One pin for every lever, link, rod and cylinder joint in the lift of a 1.5 t pallet truck.
- Turns in lined bushes of 20 mm bore, in levers 25.4 mm thick.
- Held on both sides by lugs 12.7 mm thick with 31 mm between them (26 mm at the cylinder, whose plain eyes are 25 mm wide), or by rod ends 57 mm wide with a 31 mm gap. Their bores are 20 to 20.2 mm.
- Secured on one side only, 21.85 mm from mid-length, by an M5 screw or a 6 mm spring pin that crosses the axis.
- Worst load: 34 kN across the pin. It swings up to about 55° a lift, for 200,000 lifts.
- Indoors, with dust and some oil.
- Nothing may stand out beyond the rod ends.
- 4,200 a year.

With 34 kN in the middle and a lug each side, bending decides. Half the load acts 15.5 mm out: 17,000 × 15.5 = 264 N m, or 336 MPa in a 20 mm section. Mild steel would yield, so the pin is 42CrMo4, turned, induction hardened and ground. The hard, smooth surface also suits the lined bushes.

The diameter is 19.94 mm, which leaves 0.06 mm in a 20 mm bore. Length is 56 mm, just inside the wider lugs and the rod ends; at the cylinder's closer lugs it stands 5 mm out on one side. The 1 mm chamfers lead it through bushes and shims.

One 6 mm cross hole at 21.85 mm from the middle takes either the M5 screw or the spring pin. It lies inside a lug, away from the highest bending. A single hole lets one pin serve all fourteen joints, so there is one part to make and stock.

The model, in FreeCAD:

```python
"""Pivot pin."""

import FreeCAD as App
import Part
from FreeCAD import Vector

T13 = 12.7
PIN_D = 20
PIN_PLAY = 0.06
LUG_GAP = 31
PIN_L = 56
CROSS_D = 6
CROSS_X = LUG_GAP / 2 + T13 / 2


def turned(*corners):
    """A half section, (radius, z), ready to be revolved about z."""
    points = [Vector(x, 0, z) for x, z in corners]
    return Part.Face(Part.makePolygon(points + points[:1]))


def pin(d, length, cross_d, *cross):
    r, end = d / 2, length / 2
    section = turned((0, -end), (r - 1, -end), (r, 1 - end), (r, end - 1), (r - 1, end), (0, end))
    part = section.revolve(Vector(0, 0, 0), Vector(0, 0, 1), 360)
    for z in cross:
        part = part.cut(Part.makeCylinder(cross_d / 2, 2 * d, Vector(-d, 0, z), Vector(1, 0, 0)))
    return part


result = pin(PIN_D - PIN_PLAY, PIN_L, CROSS_D, CROSS_X)
Part.show(result)
```
